The backrest of this power wheelchair needs a shell that supports the rider's back and holds it from the sides; a cushion sticks to its front. Datum: the middle of its lower edge, on the rear face. Four flat seats in that plane carry it, 144 mm to each side, at 252 and 393 mm up, for M6 bolts. Two posts of a laptop rack take M5 screws at ±144 mm, 419 and 436 mm up. A control box, 440 mm wide and with its lid from 11 to 241 mm up, hangs flat against the rear, with M5 threads at (0, 28) and (±130, 98) mm. The backrest's uprights, 25 mm tubes, leave 484 mm between them; their axes lie 15 mm in front of the rear face's plane at the shell's foot, and 14 mm behind it at 252 mm up. Height up to 470 mm: from 472 mm up, the ends of the rack's rails stand 2 mm in front of that plane. Rubber trim covers the top and foot edges. A hard lean pushes with about 600 N. We build two a year, and sweat and cleaning agents will reach it.

The box and all seats ask for a flat middle, and the rider's sides ask for wings that bend forward, away from the box. So the shell is one 2 mm sheet with a flat panel 316 mm wide and 445 mm high. On each side follow a 58 mm strip bent by 22° and a 46 mm strip bent by a further 35°.

The wings come about 60 mm forward, and the whole is 482 mm wide, which leaves 1 mm to each side within the uprights' 484 mm. Two folds that are each 1° short widen a side by 1.8 mm, but that does no harm: the uprights lie behind the wings' outer edges, and the wings clear them by about 25 mm. The four upright folds also stiffen the thin sheet against the rider's push. The wings' corners are cut back.

The outer strips are whole. A narrow slot 290 mm long down the middle of each would serve no need, and would leave a band only 22 mm wide along the wing's edge. A push of 100 N on its middle would bend it with 100 × 290 / 8 = 3,600 N mm, which gives 250 MPa, and the sheet yields at about 190. A whole strip passes the same push to its fold, 46 mm away, where it spreads over about 92 mm: 100 × 46 = 4,600 N mm gives 75 MPa.

The wings' outer edges are bare sheet beside the rider's arms, which sharp corners could cut. So the corners are rounded to 10 mm, and all bare edges are filed round by at least 0.5 mm between cutting and folding. The model leaves out the filing.

Aluminium 5052-H32 takes the 3 mm inside bend radius, where 6061-T6 would be likely to crack. Laser cutting makes all holes before folding, so at two a year there is no tool to pay for. Powder coating protects against sweat.

CAD program (CadQuery, mm):

```python
"""Back shell."""

import math
import cadquery as cq

CLEAR = {2: 2.4, 2.5: 2.9, 3: 3.4, 4: 4.5, 5: 5.5, 6: 6.6, 8: 9, 10: 11}
CANE_FOOT = (-7, 468)
CANE_LEAN = 22
BACK_FOOT, BACK_LEAN, BACK_HEIGHT, BACK_T, BACK_R = (71, 622), 15.5, 445, 2, 3
BACK_HALF = 158
BACK_WINGS = ((22, 58, 0, 34), (35, 46, 45, 60))  # bend, width, cut from the foot and from the top at its outer edge
BACK_CORNER = 10  # rounds the wings' outer corners, beside the rider's arms
BACK_TUBE = (20, 2)
BACK_SPACERS = (4, 20)
BACK_BOLT_X = 144
BOX_BOLTS = ((0, 28), (-130, 98), (130, 98))
RACK_X = BACK_BOLT_X
RACK_BOLTS = (419, 436)
SIDES = (-1, 1)


def sin(angle):
    return math.sin(math.radians(angle))


def cos(angle):
    return math.cos(math.radians(angle))


def tan(angle):
    return math.tan(math.radians(angle))


def flange(hinge, t, radius, angle, corners):
    """Bends sheet up round a line parallel to a workplane's y axis; its origin lies on the bend's underside edge, level with the shell's foot.

    corners outline the flange, x from the end of the bend; the first and last lie on that end. Gives the sheet and the flange's workplane.
    """
    bend = (
        cq.Workplane(cq.Plane(hinge.plane.origin, xDir=hinge.plane.yDir, normal=hinge.plane.xDir))
        .center(corners[0][1], 0)
        .rect(corners[-1][1] - corners[0][1], t, centered=False)
        .revolve(angle, (0, t + radius), (-1, t + radius))
    )
    onward = hinge.transformed(
        rotate=(0, -angle, 0),
        offset=((t + radius) * sin(angle), 0, (t + radius) * (1 - cos(angle))),
    )
    return bend.union(onward.polyline(corners).close().extrude(t)), onward


BACK = cq.Plane((0, *BACK_FOOT), xDir=(1, 0, 0), normal=(0, -cos(BACK_LEAN), sin(BACK_LEAN)))  # the shell's rear face; y up it, z forward


def back_tube_height(spacer):
    """Where up the shell the uprights' axes lie behind it by a spacer's length and the radius of the cross tube between them."""
    foot = BACK.toLocalCoords(cq.Vector(0, *CANE_FOOT))
    return foot.y + (foot.z + spacer + BACK_TUBE[0] / 2) / tan(CANE_LEAN - BACK_LEAN)


# All bare edges are filed round by at least 0.5 mm before folding; that isn't drawn.
half = cq.Workplane("XY").box(BACK_HALF, BACK_HEIGHT, BACK_T, centered=False)
hinge, near = cq.Workplane("XY", origin=(BACK_HALF, 0, 0)), (0, BACK_HEIGHT)
for angle, width, foot, top in BACK_WINGS:
    far = (foot, BACK_HEIGHT - top)
    corners = [(0, near[0]), (width, far[0]), (width, far[1]), (0, near[1])]
    sheet, wing = flange(hinge, BACK_T, BACK_R, angle, corners)
    half = half.union(sheet)
    hinge, near = wing.transformed(offset=(width, 0, 0)), far

half = (
    half.edges(cq.selectors.ParallelDirSelector(wing.plane.zDir))
    .edges(cq.selectors.DirectionMinMaxSelector(wing.plane.xDir))
    .fillet(BACK_CORNER)
)

shell = half.union(half.mirror("YZ"))
shell = (
    shell.copyWorkplane(cq.Workplane("XY", origin=(0, 0, BACK_T)))
    .pushPoints([(side * BACK_BOLT_X, back_tube_height(s)) for s in BACK_SPACERS for side in SIDES])
    .hole(CLEAR[6], BACK_T)
)
shell = (
    shell.copyWorkplane(cq.Workplane("XY", origin=(0, 0, BACK_T)))
    .pushPoints(BOX_BOLTS + tuple((side * RACK_X, y) for y in RACK_BOLTS for side in SIDES))
    .hole(CLEAR[5], BACK_T)
)

result = shell
```
